- Top shell of a robotic mower's rear body; keeps rain and hose jets (IP45) off the electronics and stands in full sun.
- Datum: x rearward from the rear axle, y from the middle, z from the ground.
- Lower body: rim at z 198 over a sponge strip, x -59 to 140, y ±146, with a hand notch in the tail to x 122 over y ±55. Its screw towers, for 3.5 mm screws from below, end at (-40, ±131, 272) and (92, ±130, 250).
- Control console and lid: 146 wide, on a level seat at z 303; console screws at (-44, ±66), two M3 studs at (-37, ±4).
- Two 16 mm switches: (-6, 0) and (25, -52).
- Touch screen 84 x 64, tilted 30° rearward, centred at x 79, z 280.5; lead below it.
- Two trim strips at y ±84, curved to radius 154.5 about x 8, z 160.
- Seals at the roof's holes: rubber washers under the switches, O-rings under the console screws' heads, sealing nuts on the studs, an adhesive gasket under the screen.
- A 250 N blow lands on a 39 mm ring round the first switch.
- 3,000 a year.

The shell needs weather resistance, a good face and many exact seats, so I mould it in ASA with 3 mm walls and 1.5° draft, drawn straight up from its rim.

The trim strips set the roof: an arch of radius 154.5 about their axis, which falls away by some 7 mm toward the sides. Console and screen need flat seats, so I sink a bay about 150 wide into the arch, level at z 303 and then falling at 30° for the screen. The bay's side walls also stiffen the roof under the stop switch, where the 250 N arrives.

Four 8 mm bosses reach down from the roof to the lower body's towers. They are cored 2.8 for the screws, so no screw shows or lets water in from above. Their walls are some 3.2 mm thick at the root, though, where 60% of the 3 mm roof, or 1.8, is the rule; on a plain roof they would leave sink marks on the face. So each root stands in a groove 1 mm deep and 2 mm wide in the roof's underside, and its core runs 1 mm into the roof, which leaves 2 mm over both. At the rear bosses, where the roof is steepest, the largest ball that fits into the root shrinks from some 4.9 mm to 4.0; a 1.8 mm rib with 0.75 roots would hold one of 3.9 there, so the face sinks hardly more than the rule allows. Every hole through the roof lies under the console, the lid or the screen: 16.2 for the switches, 3.4 and 3.2 for screws and studs, 14 for the screen's lead. That only shelters them; the seals at each hole keep out the jets. Inside corners have a 1.5 radius, boss roots and their grooves 0.5.

CAD program (CadQuery, mm):

```python
"""Rear cover."""

import math
import cadquery as cq

SIDES = (-1, 1)  # left, right


def both_sides(half):
    """A plan that is symmetric about y = 0, from the corners (x, y, radius) of one side, front to rear."""
    return [(x, -y, r) for x, y, r in half] + half[::-1]


def pairs(*spots):
    """Each (x, y, ...) on both sides."""
    return [(x, side * y, *rest) for x, y, *rest in spots for side in SIDES]


def polar(r, angle, centre=(0, 0)):
    return centre[0] + r * math.cos(math.radians(angle)), centre[1] + r * math.sin(math.radians(angle))


WALL = 3
DRAFT, RIB_DRAFT = 1.5, 0.6
CORNER = 1.5
ROOT = 0.5  # at the roots of the bosses, and in the grooves round them
ROOT_GROOVE = (13.2, 1)  # in the roof's underside, 2 wide round a boss: diameter at the height of the boss's tip, depth
PILOT = {2.2: 1.7, 2.9: 2.3, 3.5: 2.8, 4.2: 3.3}  # cored holes for thread-forming screws
CLEAR = {2.2: 2.7, 2.9: 3.4, 3.5: 4, 4.2: 4.8, 3: 3.4, 4: 4.5, 5: 5.5, 6: 6.6}
SEAM_Z = 198  # where the cover meets the tub
REAR_PLAN = both_sides([(-54, 86, 12), (-59, 104, 12), (-59, 146, 12), (102, 146, 30), (140, 102, 20), (140, 60, 8), (122, 55, 8)])  # its tail, notched for the hand
CROWN_X, CROWN_Z = 8, 160  # axis of the cover's arch
CROWN = [(101, 154.5, 100), (150, 146.5, 0)]  # (y, radius, blend): band under the trim, shoulder
BAY_HALF, BAY_Z = 75, 303  # the sunk middle, under console and lid
SCREEN_X, SCREEN_TILT, SCREEN_BED = 40, 30, 90  # where the screen's bed begins
COVER_SCREWS = pairs((-40, 131, 272), (92, 130, 250))  # x, y, where tower and boss meet
MAIN_SWITCH = (25, -52)
STOP_X = -6
STOP_HOLE = 16.2
CONSOLE_SCREWS, RAIN_STUDS = pairs((-44, 66)), pairs((-37, 4))


def rise(run, angle):
    return run * math.tan(math.radians(angle))


def outline(corners, inset, on):
    """The wire round corners (u, v) or (u, v, radius), given counterclockwise, moved in by inset."""
    corners = [(*c, 0)[:3] for c in corners]
    points, turns = [cq.Vector(u, v, 0) for u, v, _ in corners], []
    for k, here in enumerate(points):
        come, go = here - points[k - 1], points[(k + 1) % len(points)] - here
        a, b = come.normalized(), go.normalized()
        bend = math.atan2(a.cross(b).z, a.dot(b))
        inward = cq.Vector(-a.y - b.y, a.x + b.x, 0).normalized()
        apex = here + inward * (inset / math.cos(bend / 2))
        if corners[k][2]:
            tangent, hand = math.tan(abs(bend) / 2), math.copysign(1, bend)
            r = max(min(corners[k][2], 0.48 * min(come.Length, go.Length) / tangent) - hand * inset, 0.5)
            turn = [apex - a * (r * tangent), apex + inward * (hand * r * (1 / math.cos(bend / 2) - 1)), apex + b * (r * tangent)]
        else:
            turn = [apex]
        turns.append([on.toWorldCoords(p) for p in turn])
    edges = []
    for k, turn in enumerate(turns):
        edges.append(cq.Edge.makeLine(turns[k - 1][-1], turn[0]))
        if len(turn) == 3:
            edges.append(cq.Edge.makeThreePointArc(*turn))
    return cq.Wire.assembleEdges(edges)


def sketch(corners, inset, on):
    return cq.Workplane(on).add(outline(corners, inset, on)).toPending()


def plan_prism(z0, z1, inset=0):
    """The rear plan at z0, drawn up to z1 and leaning in by the draft on its way."""
    foot = outline(REAR_PLAN, inset, cq.Plane.named("XY", (0, 0, z0)))
    head = outline(REAR_PLAN, inset + rise(z1 - z0, DRAFT), cq.Plane.named("XY", (0, 0, z1)))
    return cq.Workplane(obj=cq.Solid.makeLoft([foot, head], True))


def post(d, spot, z0, z1, draft):
    """Round, d across at z0, and growing by the draft toward z1."""
    return cq.Workplane(obj=cq.Solid.makeCone(d / 2, d / 2 + rise(z1 - z0, draft), z1 - z0, cq.Vector(spot[0], spot[1], z0)))


def boss(screw, spot, tip, root):
    return post(round(2 * screw + 0.5), spot, tip, root, RIB_DRAFT)


def pilot(screw, spot, mouth, floor):
    return post(PILOT[screw], spot, mouth, floor, -RIB_DRAFT)


def holes(d, spots, z0, z1):
    return cq.Workplane("XY", origin=(0, 0, z0)).pushPoints(spots).circle(d / 2).extrude(z1 - z0)


def round_topped(body, radius=CORNER):
    """A body with its upper edges rounded."""
    edges = [e for f in body.faces().vals() if f.normalAt().z > 0.2 for e in f.Edges()]
    rim = [e for e in edges if sum(e.isSame(other) for other in edges) == 1]
    return body.newObject(rim).fillet(radius)


def under_crown(inset):
    """The crown's section (y, radius), swept over the top about a cross axis."""
    section = [(-CROWN[1][0], 20), (CROWN[1][0], 20)]
    section += [(y, r - inset, f) for y, r, f in CROWN[::-1]] + [(-y, r - inset, f) for y, r, f in CROWN]
    plane = cq.Plane(origin=(CROWN_X, 0, CROWN_Z), xDir=(0, 1, 0), normal=(0, 0, 1))
    return sketch(section, 0, plane).revolve(180, (0, 0, 0), (1, 0, 0))


def over_bay(inset):
    bed_end = polar(SCREEN_BED, -SCREEN_TILT, (SCREEN_X, BAY_Z))
    side_view = [(-80, BAY_Z), (SCREEN_X, BAY_Z), bed_end, (160, 205), (160, 340), (-80, 340)]
    return sketch(side_view, -inset, cq.Plane.named("XZ", (0, 160, 0))).extrude(320)


def between_shoulders(inset):
    low = BAY_HALF - 3 - rise(10, DRAFT) + inset
    high = low + rise(160, DRAFT)
    return (
        cq.Workplane("YZ", origin=(-100, 0, 0))
        .polyline([(-low, 190), (low, 190), (high, 350), (-high, 350)])
        .close()
        .extrude(280)
    )


def at_bay_foot(edge):
    """True for the edges at which the bay's side walls meet its floor."""
    return edge.geomType() == "LINE" and 70 < abs(edge.Center().y) < 76 and edge.BoundingBox().xlen > 5


def rear_cover_form():
    form = round_topped(plan_prism(SEAM_Z, 330).intersect(under_crown(0)), 4)
    form = form.cut(over_bay(0).intersect(between_shoulders(0)))
    return form.edges().filter(at_bay_foot).fillet(CORNER)


def rear_cover_room():
    """Under the bay and under each shoulder, with all its upper edges rounded."""
    walls = plan_prism(SEAM_Z - 1, 330, WALL)
    arched = walls.intersect(under_crown(WALL))
    room = (
        round_topped(walls.cut(over_bay(WALL)))
        .intersect(between_shoulders(2 * WALL))
        .intersect(round_topped(arched))
        .union(round_topped(arched.cut(between_shoulders(WALL))))
    )
    # Lets the bosses' roots and cores into the roof, against sink marks
    for s in COVER_SCREWS:
        room = room.union(post(ROOT_GROOVE[0], s, s[2], 320, -RIB_DRAFT).intersect(under_crown(WALL - ROOT_GROOVE[1])))
    return room


def is_groove_floor(face):
    """True for the floors of the grooves round the bosses."""
    middle = face.Center()
    return (
        any(math.dist((middle.x, middle.y), s[:2]) < 1 for s in COVER_SCREWS)
        and face.geomType() != "PLANE"
        and face.normalAt().z < -0.5
        and face.Area() > 20
    )


cover = rear_cover_form().cut(rear_cover_room())
for s in COVER_SCREWS:
    cover = cover.union(boss(3.5, s, s[2], 320).cut(pilot(3.5, s, s[2], 320)).intersect(under_crown(WALL / 2)))
cover = cover.faces().filter(is_groove_floor).edges().fillet(ROOT)

cover = (
    cover.cut(holes(STOP_HOLE, [(STOP_X, 0), MAIN_SWITCH], 290, 310))
    .cut(holes(CLEAR[2.9], CONSOLE_SCREWS, 290, 310))
    .cut(holes(3.2, RAIN_STUDS, 290, 310))
)
screen_middle = polar(SCREEN_BED / 2, -SCREEN_TILT, (SCREEN_X, BAY_Z))[0]
cover = cover.cut(holes(14, [(screen_middle, 0)], 260, 300))  # the screen's lead

result = cover
```
